A roller that keeps carbon tow taut spins on this axle, which sticks out from a small sprung slide block. From the block's face, the roller's two bearings, 15 mm bore and 5 wide, lie at 2 to 7 mm and 263 to 268 mm, and their inner rings must not turn on the axle. The block has an M10 thread, 13 mm deep. A cap on the free end is held by an M6 screw that reaches 10 mm past it. The tow pulls sideways with up to 25 N, anywhere along the roller, and the slide must follow quick changes of tension, so moving weight hurts. There are 16 in a machine: 160 a year.

An axle held at one end only wants steel for stiffness, but this one moves with every twitch of the tow. In 7075 aluminium it weighs about 0.13 kg, a third of steel. With 25 N at the far end it bends by some 0.9 mm, which a roller can bear.

The weakest place is the groove that ends the thread, 7.75 mm across. If it took the whole 6.6 Nm alone, the stress would be 144 MPa, far below what 7075 stands. In fact the 15 mm shoulder, drawn hard against the block, takes most of it. The round shank gives a spanner no hold, so a nut on an M6 screw, locked against the free end, turns the axle in with 8 Nm. That draws the shoulder down with some 4 kN, and 2.5 kN keep it shut under the 6.6 Nm.

The shank is ground to 15.01 mm over its full 268 mm, so both inner rings grip it lightly. The M10 stud is 12 mm long, 1 mm short of the block's hole, so the shoulder seats first. The free end is tapped M6, 12 mm deep.

The part in CadQuery (millimetres):

```python
"""Dancer pin: the roller's axle. z = 0 is the block's face; the shank runs from there to z = -268, and the stud to z = 12, into the block."""

import math
import cadquery as cq

PITCH = {3: 0.5, 4: 0.7, 5: 0.8, 6: 1, 8: 1.25, 10: 1.5, 12: 1.75, 14: 2, 16: 2, 20: 2.5, 24: 3, 36: 3, 45: 1.5}
LEAD_IN = 0.5
RING_GRIP = 0.01  # on a shaft under a bearing


def relief(d, shoulder, way, pitch=0):
    """The groove that ends a thread at its shoulder; way: the side that the thread lies on."""
    pitch = pitch or PITCH[d]
    return d - 1.5 * pitch, shoulder + way * pitch, 2 * pitch


BEARINGS = {"61802": (15, 24, 5), "6002": (15, 32, 9), "6006": (30, 55, 13), "6010": (50, 80, 16), "61932": (160, 220, 28), "61872": (360, 440, 38)}
DANCER_END = -268
DANCER_STUD = 10
DANCER_STUD_END = 12
DANCER_CAP_BOLT = (6, 20, 10)  # thread, length, the thickness that it clamps

shank_r = (BEARINGS["61802"][0] + RING_GRIP) / 2
stud_r = DANCER_STUD / 2
root_d, groove_z, groove_width = relief(DANCER_STUD, 0, 1)
bolt_d, bolt_length, bolt_grip = DANCER_CAP_BOLT
tap_depth = math.ceil(bolt_length - bolt_grip + 2 * PITCH[bolt_d])

pin = (
    cq.Workplane("XZ")
    .polyline([
        (0, DANCER_END),
        (shank_r - LEAD_IN, DANCER_END),
        (shank_r, DANCER_END + LEAD_IN),
        (shank_r, -LEAD_IN),
        (shank_r - LEAD_IN, 0),
        (root_d / 2, groove_z - groove_width / 2),
        (root_d / 2, groove_z + groove_width / 2),
        (stud_r, groove_z + groove_width / 2),
        (stud_r, DANCER_STUD_END - LEAD_IN),
        (stud_r - LEAD_IN, DANCER_STUD_END),
        (0, DANCER_STUD_END),
    ])
    .close()
    .revolve(360, (0, 0, 0), (0, 1, 0))
    .faces("<Z")
    .workplane(origin=(0, 0, DANCER_END))
    .hole(bolt_d, tap_depth)
)

result = pin
```
